A white emblem on a toy robot's chest, 100,000 a year, has to show a red 3 mm lamp and stay on through ramming. It lies in a flat-floored recess with two 2.5 mm holes, 2.9 mm deep and open behind, one 14.5 mm above the other; measured from the lower hole, the recess starts 5.5 mm below at 11.6 mm wide, widens to 21.6 mm at 2.7 mm above and 22.6 mm at 16.3 mm above, and is open upward to the robot's chin at 19.5 mm. The lamp's axis is 7.5 mm above the same hole, its 3.8 mm flange has its front 4.8 mm ahead of the recess floor, its tip reaches 4.2 mm further, and its plug passes through a 7.8 mm hole behind.

The emblem stands up to about 10 mm off the recess floor. Solid, it would sink and cool slowly, so I mould it as a shell of 1.1 mm in white ABS, which needs no paint.

Its outline leaves 0.3 to 0.4 mm to the recess at the sides and below. Flat facets slope back towards the chin. Two pegs of 2.42 mm with tapered tips go into the chest's holes and are glued there, which avoids screw heads in front. A solid post of 3.4 mm from each peg to the back of the face would be over three times the wall, and would leave a sink mark in front. So each post inside the shell is a cross of two ribs, 3.4 mm wide and at most 0.7 mm thick at the face, under two thirds of the wall. The ribs' roots stay sharp, since a radius would thicken the face again. The peg carries the same cross on to its tip, 2.42 mm wide, since a round peg behind the ribs would trap the core between them. The ribs thin to 0.5 mm at the recess floor and 0.4 mm at the tip, so that the core draws out. The glue must be one that fills gaps, for the quarters between the peg's ribs.

A sleeve of 5.4 mm inside the shell takes the lamp in a 3.08 mm bore, where glue holds it. The sleeve's end is the stop for the lamp's flange, which brings the tip about flush with the face.

The top edge stands free under the chin. The gate goes there, where its mark touches nothing and lies in shadow.

The part in FreeCAD (millimetres):

```python
"""Badge, in the robot's coordinates: it faces -y and z is up. The recess floor is at y = -12.5, the lower hole at x = 0, z = 91.5."""

import FreeCAD as App
import Part
from FreeCAD import Vector
from math import radians, tan

DRAFT, SLIM = 1, 0.6
THIN = 1.1
CORNER_R = 0.6
ROOT_R = 0.4
LEAD_IN = 0.3
RIB = 0.7  # the pegs' ribs, where they meet the face
BADGE = [(5.5, 86.3), (10.5, 94.5), (11, 107.5), (9.8, 110)]
BADGE_FACETS = [[(0, -20.8, 103), (5, -20.8, 103), (0, -23, 86)], [(0, -20.8, 103), (5, -20.8, 103), (0, -14.5, 110)],
                [(5.4, -20.8, 103), (4.8, -23, 86), (10.5, -17, 103)]]
BADGE_Y, BADGE_PEGS, PEG, PEG_L, LAMP_Z, LAMP_Y = -12.5, (91.5, 106), 2.5, 2.9, 99, -17.3  # seat and pegs
FORWARD = Vector(0, -1, 0)
BACK = Vector(0, 1, 0)


def both(half):
    """An outline from its half at +x."""
    return half + [(-x, y) for x, y in reversed(half) if x]


def paired(facets):
    """Facets with their mirror images."""
    return facets + [[(-x, y, z) for x, y, z in corners] for corners in facets]


def facing_out(corners, inside):
    """A point of the plane through three corners, and its normal away from the inside."""
    a, b, c = (Vector(*corner) for corner in corners)
    normal = (b - a).cross(c - a).normalize()
    return a, normal if normal.dot(a - inside) > 0 else normal * -1


def slab(at, way, width, depth):
    """A square slab that starts at a point and goes along its way."""
    box = Part.makeBox(width, width, depth, Vector(-width / 2, -width / 2, 0))
    return box.transformed(App.Placement(at, App.Rotation(Vector(0, 0, 1), way)).toMatrix())


def block(at, way, outline, facets, wall=0, draft=DRAFT, radius=0):
    """A convex outline in x and z, drawn along its way with draft and cut by flat facets. With a wall: the room inside it, its edges rounded by the radius."""
    points = [at + Vector(x, 0, z) for x, z in outline]
    middle = sum(points, Vector()) * (1 / len(points))
    sides = [facing_out((a, b, a + way), middle) for a, b in zip(points, points[1:] + points[:1])]
    sides = [(origin, (normal + way * tan(radians(draft))).normalize()) for origin, normal in sides]
    radius = radius if wall else 0
    solid = slab(at - way * (1 if wall else 0), way, 400, 100)
    for origin, normal in sides + [facing_out(facet, middle) for facet in facets]:
        origin = origin - normal * (wall + radius)
        if any((corner.Point - origin).dot(normal) > 0.001 for corner in solid.Vertexes):
            solid = solid.cut(slab(origin, normal, 1000, 1000)).Solids[0]
    return solid.makeOffsetShape(radius, 0.0001, inter=True, join=0) if radius else solid


def post(at, way, d, length, draft=SLIM):
    """A round post or hole that widens along its way."""
    if not draft:
        return Part.makeCylinder(d / 2, length, at, way)
    return Part.makeCone(d / 2, d / 2 + length * tan(radians(draft)), length, at, way)


def bore(at, way, d, depth):
    """A straight hole with a lead-in."""
    return post(at, way, d, depth, 0).fuse(post(at, way, d + 2 * LEAD_IN, LEAD_IN, -45))


def badge_body(wall=0):
    return block(Vector(0, BADGE_Y, 0), FORWARD, both(BADGE), paired(BADGE_FACETS), wall, radius=CORNER_R)


def ribs(z):
    """The two ribs that cross at a peg. They thin from the face to the peg's tip, so that the core draws out."""
    at = Vector(0, BADGE_Y - 9, z)
    return [block(at, BACK, both([(x, -y), (x, y)]), [], draft=SLIM) for x, y in ((3, RIB / 2), (RIB / 2, 3))]


lamp = Vector(0, LAMP_Y, LAMP_Z)

room = badge_body(THIN).cut(post(lamp, FORWARD, 5.4, 6))
# The lamp post's root, on the inside of the face
root = [e for e in room.Edges
        if abs(e.CenterOfMass.x) < 0.5 and abs(e.CenterOfMass.z - LAMP_Z) < 1 and e.CenterOfMass.y < LAMP_Y - 1]
room = room.makeFillet(ROOT_R, root)
# The ribs' roots stay sharp: a radius would thicken the face there
for z in BADGE_PEGS:
    for rib in ribs(z):
        room = room.cut(post(Vector(0, BADGE_Y, z), FORWARD, 3.4, 10).common(rib))

part = badge_body().cut(room)
pegs = []
for z in BADGE_PEGS:
    peg = [post(Vector(0, BADGE_Y, z), BACK, PEG - 0.08, PEG_L, 0),
           post(Vector(0, BADGE_Y + PEG_L, z), BACK, PEG - 0.08, 0.4, -45)]
    pegs += [length.common(rib) for length in peg for rib in ribs(z)]
part = part.multiFuse(pegs).removeSplitter()
part = part.cut(bore(lamp, FORWARD, 3.08, 8))

result = part.removeSplitter()
Part.show(result)
```
